We need 600 bars a year for the wheel suspension of a small indoor robot, where each bar carries a 6 mm steel swing arm that is welded to it and lets one drive wheel rise and fall by 5 to 6 degrees. Measured from the bar's middle, the arm lies 51 to 57 mm out and has a 12.2 mm hole, and the bar turns in two oiled bronze bushes of 10 mm bore and 12 mm length, whose flange faces stand 63 mm to either side and whose housings end at 77 mm, with 15 mm free beyond. At worst, when the wheel hits its stop while skidding sideways, the bar bends by 23 N m at the arm and a bush takes 250 N; the arm must fall by its own weight, with a little end play.

The arm is welded on, so the bar is plain S235, which welds without preparation. It stays 12 mm thick through the arm's hole. There 23 N m gives 23,000 / 170 = 136 MPa, against a yield of 235.

Only the ends need turning. Each is brought down to a 9.95 mm journal, which leaves 0.05 mm in the bush, enough to swing freely. The step makes a shoulder 62.8 mm from the middle, so the bar locates itself between the two flanges with 0.4 mm of end play in all, and needs no rings or collars.

At 250 N a journal sees 250 / (10 x 12) = 2 MPa of bearing pressure and about 21 MPa of bending at its shoulder. The bar is 156 mm long, so each end stands 1 mm proud of its housing and the bush is used over its full length. A 0.8 mm chamfer leads it in.

The model, in CadQuery:

```python
"""Pivot bar."""

import cadquery as cq

BAR_D, JOURNAL_D, BAR_PLAY = 12, 9.95, 0.2
PIVOT_SPAN = 130
PIVOT_BLOCK = (40, 38, 12)
BUSH_FLANGE = 2


def half_section(points):
    """The sketch that a round piece is revolved from: (radius, z)."""
    return cq.Workplane("XZ").polyline(points).close()


BAR_SHOULDER, BAR_END = PIVOT_SPAN / 2 - BUSH_FLANGE - BAR_PLAY, PIVOT_SPAN / 2 + PIVOT_BLOCK[2] + 1
BAR_PROFILE = [(BAR_D / 2, BAR_SHOULDER), (JOURNAL_D / 2, BAR_SHOULDER), (JOURNAL_D / 2, BAR_END - 0.8), (JOURNAL_D / 2 - 0.8, BAR_END)]  # of one end
points = [(0, -BAR_END), *((r, -z) for r, z in BAR_PROFILE[::-1]), *BAR_PROFILE, (0, BAR_END)]

result = half_section(points).revolve(360, (0, 0, 0), (0, 1, 0))
```
